On a steered drive wheel two motor cables, side by side 12 mm wide, have to leave exactly on the upright steering axis, so that ±95° of steering only twists them; a small holder turning with the wheel keeps them there. Taking that axis and the flat underside of the steering gear as datums, the holder is fixed to the underside by two M4 screws, 42 and 56 mm to one side of the axis and 4 mm off its line, rises through the gear's 44 mm bore, and holds a cushioned P-clip 53 mm above the underside, whose 1 mm band puts the cables' middle 7 mm from its seat and whose M4 screw sits 12 mm beside the axis. The tyre, 38 mm wide and centred on the axis, runs 5.6 mm below the underside; the place is dry, the load is only the cables' twist and weight, and 400 are needed a year.

The tyre leaves 5.6 mm, so the foot has to be thin. I use 2 mm DC01, which keeps 3.6 mm over the tread; both screw heads lie outside the tyre's width.

An L with a single bend is enough. The foot lies flat under the gear, and the upright's face stands 7 mm from the axis, which puts the cables on it. The strip is 28 mm wide but off centre, from -10 to +18 mm, because the clip's screw is at +12. The upright's farthest corner is then 20.1 mm from the axis, inside the bore's 22 mm.

It is laser-cut, bent and zinc plated. The clip's M4 thread is tapped straight into the sheet: about three turns, which will do for a cable clip. That saves a nut where a spanner hardly reaches.

CAD program (CadQuery, mm):

```python
"""Cable post. Z is the steering axis; heights count from the floor, so the steering gear's underside lies at GEAR_Z."""

import cadquery as cq

GEAR_Z = 162
PAIR_D = 12
CABLE_POST_T = 2
CLIP_T = 1
POST_CLIP_Z = 215
CLEARANCE = {3: 3.4, 4: 4.5, 5: 5.5, 6: 6.6, 8: 9}

CABLE_POST_SCREWS = [(4, y) for y in (-42, -56)]
CLIP_SCREW = (12, POST_CLIP_Z)

face, under = -PAIR_D / 2 - CLIP_T, GEAR_Z - CABLE_POST_T
end, top = CABLE_POST_SCREWS[1][1] - 7, POST_CLIP_Z + 7
bend = 2 * CABLE_POST_T  # outside radius

# rises through the ring gear and holds the traction cables on the steering axis
part = (
    cq.Workplane("YZ", origin=(-10, 0, 0))
    .moveTo(end, under)
    .lineTo(face - bend, under)
    .tangentArcPoint((face, under + bend), relative=False)
    .lineTo(face, top)
    .lineTo(face - CABLE_POST_T, top)
    .lineTo(face - CABLE_POST_T, under + bend)
    .tangentArcPoint((face - bend, GEAR_Z), relative=False)
    .lineTo(end, GEAR_Z)
    .close()
    .extrude(28)
)

# clearance holes for the M4 screws into the steering gear
part = part.cut(
    cq.Workplane("XY", origin=(0, 0, under))
    .pushPoints(CABLE_POST_SCREWS)
    .circle(CLEARANCE[4] / 2)
    .extrude(CABLE_POST_T)
)

# M4 thread for the P-clip's screw
part = part.cut(
    cq.Workplane("XZ", origin=(0, face, 0))
    .pushPoints([CLIP_SCREW])
    .circle(4 / 2)
    .extrude(CABLE_POST_T)
)

result = part
```
